We need the outer half of a folding joint for drone arms. Datum: the centre of the flat face where it butts against the inner half, x outward along the arm.

- The inner half is 45.9 mm across. Its vertical 6 mm pin lies in the butt plane, 15 mm to one side, between lugs 15 mm apart, which stand out past the butt plane but stay within 9.4 mm of the pin's axis. Beyond the pin the inner half is cut to a slant, 25° to the arm. A disc spring, 0.8 mm high as fitted, goes each side of our part.
- The arm folds 130° about the pin and stops there against the inner half.
- A sliding nut with a 46 mm bore pulls our part inward on a cone of 30° to the axis.
- The arm tube, 35 mm outside and 32 mm inside, starts at x = 24. An M5 bolt crosses it vertically at x = 90.
- An 8 mm hose and up to five leads of 2.4 to 4.4 mm pass through the middle.

Full thrust is 145 N upward at x = 612. Outdoors, wet; 1,200 a year.

Nearly every surface is round about the arm, so this is a lathe part in 6061-T6, with only the butt face, knuckle and pin side milled.

The barrel matches the inner half at 45.9 mm. Behind it the 30° cone runs down to 35 mm at x = 24, where the tube butts, so the nut can slide back over the tube.

A 31.8 mm spigot reaches x = 98 inside the tube. The 0.1 mm gap all round is for adhesive, and the cross bolt backs it up. The weakest section is the spigot at the collar, bored 28 mm: 145 × 588 / 1,260 = 68 MPa. Toward the butt face the bore narrows to 21 mm, enough for hose and leads and leaving more face to bear. Folding drags the live leads over both ends of this narrow bore, where a sharp edge can cut their insulation, so both ends are rounded to 1 mm. The pockets milled for the lugs break into the bore and leave edges of 50 to 60°, which the model shows sharp. These are rounded by hand after milling, to 1 mm, and to 0.3 mm along the flats of the knuckle, where the springs sit close. The leads cross the inner half's bore too, and we ask its designer for the same roundings there.

The knuckle is 13.4 mm thick, which with two 0.8 mm springs fills the 15 mm gap. Its hole is reamed 0.05 mm over the pin. Beyond the pin the side is milled to a slant, on which the folded arm stops.

The model, in build123d:

```python
"""Hinge tongue. The sliding nut pulls on its cone; its spigot is bonded and bolted in the 35 x 32 arm tube."""

import math
from build123d import *

UP = (Align.CENTER, Align.CENTER, Align.MIN)
BOTH = (1, -1)


def tan(degrees):
    return math.tan(math.radians(degrees))


TUBE_D = 35
TUBE_WALL = 1.5
FOLD = 130
HINGE_D = 46
HINGE_BORE = 21
BORE_EDGE_R = 1  # folding drags live leads over both ends of the narrow bore
PIVOT_Y = 15
KNUCKLE_R = 6.5
KNUCKLE_ROOM = 19
TONGUE_T = 13.4
PIN_D = 6
SLIDING = 0.05
LOCK_CONE = 30
COLLAR_L = 24
ARM_BOLT_X = 90
SPIGOT_END = 98
SPIGOT_BORE = 28
BARREL_R, SPIGOT_R = HINGE_D / 2 - 0.05, TUBE_D / 2 - TUBE_WALL - 0.1


def on_cone(radius):
    """A corner of the cone by which the nut draws the tongue against the inner half."""
    return radius, COLLAR_L - (radius - TUBE_D / 2) / tan(LOCK_CONE)


TONGUE_OUTSIDE = [(BARREL_R, -KNUCKLE_R - 0.5), on_cone(BARREL_R), on_cone(TUBE_D / 2), (SPIGOT_R, COLLAR_L), (SPIGOT_R, SPIGOT_END - 0.8), (SPIGOT_R - 0.8, SPIGOT_END)]
TONGUE_INSIDE = [(SPIGOT_BORE / 2, SPIGOT_END), (SPIGOT_BORE / 2, 12), (HINGE_BORE / 2, 12), (HINGE_BORE / 2, -KNUCKLE_R - 0.5)]


def half_section(points, plane=Plane.XZ):
    """The sketch of a turned shape, from (x, radius) corners."""
    with BuildSketch(plane) as sketch:
        Polygon(*points, align=None)
    return sketch.sketch


def rod(at, along, d, length, mode=Mode.ADD):
    with Locations(Plane(origin=at, z_dir=along)):
        Cylinder(d / 2, length, align=UP, mode=mode)


def bore(at, along, d, depth):
    rod(at, along, d, depth, Mode.SUBTRACT)


def knuckle_plan(way):
    """What is left of a hinge half seen along its pin: the butt face, the knuckle, and the slant on which the folded arm stops."""
    with BuildSketch() as plan:
        corners = [(way * SPIGOT_END, -30), (0, -30), (0, PIVOT_Y), (way * SPIGOT_END, PIVOT_Y + SPIGOT_END * tan(90 - FOLD / 2))]
        Polygon(*corners[::-way], align=None)
        with Locations(Location((0, PIVOT_Y), 270 + way * 45)):
            Circle(KNUCKLE_R)
        fillet(plan.vertices().sort_by_distance((0, PIVOT_Y, 0))[:2], 3.5)
    return plan.sketch


def hinge_half(profile, way, knuckle, pin_hole):
    with BuildPart() as half:
        revolve(half_section([(x, r) for r, x in profile], Plane.XZ), Axis.X)
        extrude(knuckle_plan(way), 30, both=True, mode=Mode.INTERSECT)
        curved = half.edges().filter_by(GeomType.LINE, reverse=True)  # leaves out the bore's seam
        fillet([e for e in curved if abs(math.hypot((e @ 0.5).Y, (e @ 0.5).Z) - HINGE_BORE / 2) < 0.01], BORE_EDGE_R)
        for face in BOTH:
            bore((0, PIVOT_Y, face * knuckle / 2), (0, 0, face), KNUCKLE_ROOM, 20)  # its edges on the narrow bore are rounded by hand: 1 mm, and 0.3 mm along the flats
        with Locations((0, PIVOT_Y)):
            Hole(pin_hole / 2)
    return half.part


with BuildPart() as tongue:
    add(hinge_half(TONGUE_OUTSIDE + TONGUE_INSIDE, 1, TONGUE_T, PIN_D + SLIDING))
    with Locations((ARM_BOLT_X, 0)):
        Hole(2.55)

result = tongue.part
```
